- Front panel for the controls and sensors at each end of a warehouse cart. It is handled daily and gets scuffed, and water may drip on it.
- Datum: the panel's centre, on a 25° slope; u across, v up the slope.
- It lies on a steel sheet with M4 threads at u −329.5, 14, 157 and 329.5, each at v ±22.5. The sheet is open at u −319 to 1, 41 to 140 and 197 to 316 within v ±24, and between these openings within v ±15.
- Two trays hang behind it on M4 screws, at u −309 and −9, and at u 207 and 306, all at v 0. Their controls fill u −281 to −22 within v ±20, and u 225 to 279 within v ±16, and must be reached from outside.
- Sensors look out at (55.5, 0), face 15 by 40 upright, and at (87, −13.5), face 40 by 15 lying. The second stands back from the panel and looks forward at 35° to it, through two 6 mm lenses side by side; its view crosses the panel at the point given. A pilot lamp behind (129, −14) must be seen.
- A clear cover between the panel and the sensors needs M4 screws at (73, 1) and (99, 1). It reaches from u 43 to 138 within v ±23.
- Room: 730 by 80.
- 600 a year.

Paint would soon wear off around buttons that are used every day, so the panel is bare 304 stainless, passivated after cutting. It is a flat sheet, 678 by 62 and 2 mm thick, backed along its edges by the steel under it, 7 mm wide beside the windows. Laser cutting makes every opening without tools.

The controls differ in shape, and a hole for each would fix their layout in the panel. Two plain windows, 282 and 81 long and 42 high, show the trays instead. Their edges stop 9 mm short of the tray screws.

The two sensors share one L-shaped window: an upright leg 16 by 42, and a foot 15 high that runs on to u 109. The second sensor's slanting view takes 6/sin 35° + 2/tan 35° = 13.3 mm of that height. The metal left above the foot carries the two screws of the clear cover. The pilot lamp needs only a 7 mm hole, and the clear cover behind it keeps drips out.

All screw holes are 4.5 for M4. The outer corners have a radius of 3, so that they don't catch gloves. Laser cutting leaves the edges sharp, and fingers reach through the windows every day. So all edges are deburred on both faces, to about 0.3 mm, before the panel is passivated. The model draws them square.

The model, in OpenSCAD:

```openscad
// Fascia.

$fn = 96;

SIDES = [-1, 1];
FASCIA_L = 678;
FASCIA_W = 62;
FASCIA_T = 2;  // all edges, drawn square, are deburred to about 0.3 on both faces
WINDOW_W = 42;
FASCIA_SCREWS = [for (x = [-329.5, 14, 157, 329.5], s = SIDES) [x, s * 22.5]];
LAMP_WINDOW = [-300, -18];
KEY_WINDOW = [216, 297];
TRAY_EAR = 9;
EDGE_SENSOR = [55.5, 0];
LASER = [87, -13.5];
PEEP = [129, -14];  // the pilot lamp shows through the peephole
PANE_SCREWS = [[73, 1], [99, 1]];
SENSOR_W = 15;

eps = 0.01;

module oblong(x0, x1, y0, y1, radius) {
    offset(r = radius)
        offset(delta = -radius)
            translate([x0, y0])
                square([x1 - x0, y1 - y0]);
}

module holes(spots, d) {
    for (p = spots)
        translate([p[0], p[1], -eps])
            cylinder(d = d, h = FASCIA_T + 2 * eps);
}

function tray_posts(window) = [[window[0] - TRAY_EAR, 0], [window[1] + TRAY_EAR, 0]];

w = WINDOW_W / 2;
x = EDGE_SENSOR[0];

difference() {
    linear_extrude(FASCIA_T)
        oblong(-FASCIA_L / 2, FASCIA_L / 2, -FASCIA_W / 2, FASCIA_W / 2, 3);

    translate([0, 0, -eps])
        linear_extrude(FASCIA_T + 2 * eps) {
            for (window = [LAMP_WINDOW, KEY_WINDOW])
                oblong(window[0], window[1], -w, w, 2);
            polygon([
                [x - 8, -w],
                [LASER[0] + 22, -w],
                [LASER[0] + 22, SENSOR_W - w],
                [x + 8, SENSOR_W - w],
                [x + 8, w],
                [x - 8, w]
            ]);
        }

    holes([PEEP], 7);
    holes(concat(FASCIA_SCREWS, tray_posts(LAMP_WINDOW), tray_posts(KEY_WINDOW), PANE_SCREWS), 4.5);
}
```
